Please design the nut that clamps a small ball bearing on a shaft turning at 60,000 rpm, and that also brings the bearing its oil. Measure downward from the bearing's underside.
- Shaft: ground Ø5.995 down to 3, a thread relief down to 5, then M5 × 0.8 down to 11.
- Bearing: inner ring 6 × 10.2. The nut may touch nothing else of it.
- Oil: two felt fingers, their tips 8 mm apart, press on the nut from 9 to 12. The oil must travel from there to the bearing, with the pump upright or horizontal.
- Below 23.5 is the floor of the oil container.

A technician removes the nut from below with a common socket. It must run true, since any offset shakes the rotor. It stands in oil mist and rough vacuum. One per pump, 1,500 pumps a year.

Rotation can pump the oil if the nut widens toward the bearing. At a radius of 4 the oil feels ω²r = 158,000 m/s², and a cone of 4.8° turns 8% of that along the surface. This is over 1,000 g, so attitude doesn't matter.

The cone grows from Ø8 to Ø10 over 12 mm and ends in a 1 mm band against the inner ring. Where the felt presses, it is 8.2 to 8.7 across, so the fingers stay in contact.

A thread alone centres poorly, so a Ø6 pilot, 3.5 deep, sits on the shaft's ground seat. The M5 thread engages over 6 mm. The lower 3 mm is a 7 mm hexagon, cut within the Ø8 end so that nothing sticks out. The nut is 303 stainless, which turns cleanly and needs no coating. Its length is 16.

CAD program (OpenSCAD, mm):

```openscad
// Taper nut. Oil climbs its cone from the wick to the bearing. The ground seat centres it, and a 7 mm socket turns it.
// The bearing's underside is at z = 29, and z points up.

$fn = 96;

M5 = [5, 0.8];
BEARING = [6, 19, 6];
BEARING_Z = 29;
NUT_Z = 13;
NUT_FLATS = 7;
NUT_FLAT_H = 3;
NUT_PILOT = 3.5;
NUT_CHAMFER = 0.3;
NUT_OUT = [
    [8 - 2 * NUT_CHAMFER, NUT_Z],
    [8, NUT_Z + NUT_CHAMFER],
    [8, NUT_Z + NUT_FLAT_H],
    [10, BEARING_Z - 1],
    [10, BEARING_Z]
];
eps = 0.01;

// Revolves an outline of [diameter, z] points into a solid.
module turned(outside) {
    rotate_extrude()
        polygon(concat(
            [[0, outside[0][1]]],
            [for (p = outside) [p[0] / 2, p[1]]],
            [[0, outside[len(outside) - 1][1]]]
        ));
}

// Cuts down from z = 0, open at the top.
module bore(d, depth) {
    translate([0, 0, -depth])
        cylinder(d = d, h = depth + eps);
}

difference() {
    turned(NUT_OUT);

    translate([0, 0, NUT_Z - eps])
        cylinder(d = M5[0], h = BEARING_Z - NUT_Z + 2 * eps);

    translate([0, 0, BEARING_Z])
        bore(BEARING[0], NUT_PILOT);

    translate([0, 0, NUT_Z - eps])
        linear_extrude(NUT_FLAT_H + eps)
            difference() {
                circle(NUT_FLATS);
                circle(d = NUT_FLATS / cos(30), $fn = 6);
            }
}
```
